When the wind drops, wound mainsprings try to drive a rover's rotor backwards, and this wheel with its pawl has to stop them. It sits on a hub of 24 mm diameter, which leaves 4.4 mm of length for it beside a gear. The pawl is a 3 mm plate. Its pivot lies 104 mm from the wheel's axis along the line of its push, which passes the axis at 30 mm. The springs push back with 1.1 N m here, and the hub turns forward at up to 6 rpm. It may run back by 20 degrees at most. Everything is dry and at 462 °C. We need two a year.

Twenty-four teeth catch the wheel within 15 degrees, inside the 20 allowed. They stand between 28 and 32 mm radius, so the pawl's push at 30 mm meets them half-way up. The catching faces are radial. The force therefore runs straight along the pawl to its pivot and neither lifts it nor digs it in. The backs slope gently, so the pawl rides up as the rotor winds. Each tip keeps a land of 1 degree, about 0.6 mm, instead of a sharp edge.

The load is 1.1 / 0.03 = 37 N. On a face of 4 × 3.04 mm that is 3 MPa, so wear decides the material: stainless 420, laser-cut, hardened, with the bore ground.

The 3.04 mm thickness matches the pawl and fits the hub. The wheel is pressed on with 0.03 mm of interference and needs no key.

CAD program (FreeCAD, mm):

```python
"""Ratchet."""

import math
import FreeCAD as App
import Part
from FreeCAD import Vector


def polar(r, angle):
    return Vector(r * math.cos(math.radians(angle)), r * math.sin(math.radians(angle)), 0)


PLATE = 3.04
PRESS = 0.03
SEAT_D = 24
RATCHET = (24, 28, 32)

count, root, tip = RATCHET
points = [polar(r, 360 * k / count + a) for k in range(count) for r, a in ((tip, -1), (tip, 0), (root, 0))]
outline = Part.Face(Part.makePolygon(points + [points[0]]))
part = outline.extrude(Vector(0, 0, PLATE))
part = part.cut(Part.makeCylinder((SEAT_D - PRESS) / 2, PLATE + 2, Vector(0, 0, -1)))

result = part
Part.show(result)
```
